A hand-pumped ram needs its oil store around the cylinder. This part is the outer wall of that store.

- The cylinder is 80 mm outside and lies on the same axis.
- The steel base and an end nut close the two ends. Their shoulders are 198 mm apart and clamp this part between them. A spigot 14 mm long reaches in from each, with an O-ring 7 mm from the shoulder. The spigots' diameters will follow this part's bore.
- The space between the spigots must hold at least 500 cm³ around the cylinder.
- Nothing may stand further than 60 mm from the axis, because the floor is close below.
- A vented push-in filler plug for a 10 mm hole goes on top, 45 mm from the base's shoulder.
- The inside is at air pressure. The outside meets water, grit and knocks.
- Build rate: 600 a year.

With no pressure inside, this can be plain drawn tube in S235. The size follows from the oil. A tube of 110 × 3 mm has a 104 mm bore, and over the 170 mm between the spigots it holds π/4 × (104² − 80²) × 170 = 590 cm³. The next one down, 100 × 3 mm, would hold only about 325 cm³. The 55 mm radius stays within the 60 mm allowed.

The tube is faced to 198 mm, so that both shoulders seat squarely when the nut is tightened. Each end of the bore has a 1 mm chamfer, which leads the O-rings in without cutting them. The filler hole is 10 mm, drilled through one wall, 45 mm from the end. Paint protects the outside, and the seal faces are masked.

The part in FreeCAD (millimetres):

```python
"""Reservoir. With the cylinder's rod side it holds 0.7 litre of jack oil, under an air space.

The end at the base's shoulder is at z = 0, and the top faces -Y.
"""

import FreeCAD as App
import Part
from FreeCAD import Vector

STROKE = 145
THREAD_L = 22
TANK_D = 110
TANK_BORE = 104
BASE_FRONT = 46
SPIGOT = 14
NOSE_L = 12
MOUTH = BASE_FRONT + SPIGOT
FLOOR = MOUTH - THREAD_L - NOSE_L
RAM_STOP = 82
NUT_AT = FLOOR + RAM_STOP + STROKE
NUT_DEPTH = THREAD_L + 1
TANK_L = NUT_AT - NUT_DEPTH + SPIGOT - BASE_FRONT
FILLER_AT = 45
FILLER_D = 10

tube = Part.makeCylinder(TANK_D / 2, TANK_L).cut(Part.makeCylinder(TANK_BORE / 2, TANK_L))
bore_edges = [
    e for e in tube.Edges
    if isinstance(e.Curve, Part.Circle) and abs(e.Curve.Radius - TANK_BORE / 2) < 1e-6
]
tube = tube.makeChamfer(1, bore_edges)

filler = Part.makeCylinder(FILLER_D / 2, TANK_D, Vector(0, 0, FILLER_AT), Vector(0, -1, 0))

result = tube.cut(filler)
Part.show(result)
```
